An 18.2 kg battery, 270 mm wide, rides on the floor of an outdoor robot, and two straps across it must press it down with 900 N in all; 200 straps are needed a year. Taking the floor and the battery's centre line as datum, the battery's top is at 206.5 mm, M6 threads for each strap lie 154 mm to either side, and rubber pads, 36 mm along the robot by 20 mm across it and 6.2 mm thick when pressed, sit on the battery 117 mm to either side. The strap goes in and out through an opening 326 mm wide.

Each strap pulls 450 N, or 225 N a leg. A hat of 3 mm 5052 sheet, 40 mm wide, does this with four bends and no tool of its own, so it is laser cut and folded on the brake.

The pads lie close to the legs, and that keeps the sheet thin. The lever from leg to pad is 139 - 117 = 22 mm, so the crown bends with 5 N m. On a section of 40 x 3² / 6 = 60 mm3 that is about 83 MPa. The same 450 N on one pad in the middle would give about 31 N m and over 500 MPa, far beyond yield.

With its underside at 212.7 mm, the crown would press the pads to 6.2 mm if the strap were rigid. It is not: with 225 N on each pad, and its ends held by the legs, the crown springs up about 0.7 mm over the pads. These are 8 mm thick when free and give 225 N for 1.8 mm of squeeze, or 125 N/mm; the crown gives way at about 330 N/mm. With the feet on the floor each pad would thus get 1.8 / (1/125 + 1/330) = 163 N, and the strap would press with about 330 N, not 450 N. So the legs are 0.7 mm shorter, with the crown's underside at 212.0 mm when free. Each pad then gets 2.5 / (1/125 + 1/330) = 227 N, and the crown stands at 212.7 mm under load. The legs stand 2.5 mm clear of the battery. The feet end 161 mm from the middle: 322 mm overall, which just passes the opening.

CAD program (CadQuery, mm):

```python
"""Battery strap."""

import cadquery as cq

CLEAR = {2.5: 2.9, 3: 3.4, 4: 4.5, 5: 5.5, 6: 6.6, 8: 9}
BATTERY_W = 270
BATTERY_H = 200
PAD = (50, 244, 4)
TRAY_T = 2.5
BATTERY_Z = TRAY_T + PAD[2]
STRAP_W = 40
STRAP_T = 3
STRAP_R = 4
STRAP_FOOT = 154
STRAP_END = 161
STRAP_GAP = 5.5  # the crown springs up 0.7 under load, which leaves the pads 6.2
STRAP_H, STRAP_HALF = BATTERY_Z + BATTERY_H + STRAP_GAP, BATTERY_W / 2 + 2.5
STRAP_LINE = [(-STRAP_END, 0), (-STRAP_HALF, 0), (-STRAP_HALF, STRAP_H), (STRAP_HALF, STRAP_H), (STRAP_HALF, 0), (STRAP_END, 0)]
STRAP_OUTER = [
    (STRAP_END, STRAP_T),
    (STRAP_HALF + STRAP_T, STRAP_T),
    (STRAP_HALF + STRAP_T, STRAP_H + STRAP_T),
    (-STRAP_HALF - STRAP_T, STRAP_H + STRAP_T),
    (-STRAP_HALF - STRAP_T, STRAP_T),
    (-STRAP_END, STRAP_T),
]


def at_bend(edge):
    """Whether the edge lies at a bend, not at the end of a foot."""
    return abs(edge.Center().y) < STRAP_FOOT


strap = (
    cq.Workplane("YZ")
    .polyline(STRAP_LINE + STRAP_OUTER)
    .close()
    .extrude(STRAP_W / 2, both=True)
)

# inside, then outside of the bends
strap = strap.edges("|X and (not (<Z or >Z))").filter(at_bend).fillet(STRAP_R)
strap = strap.edges("|X and (<Z or >Z)").filter(at_bend).fillet(STRAP_R + STRAP_T)

holes = (
    cq.Workplane("XY")
    .pushPoints([(0, -STRAP_FOOT), (0, STRAP_FOOT)])
    .circle(CLEAR[6] / 2)
    .extrude(STRAP_T)
)

result = strap.cut(holes)
```
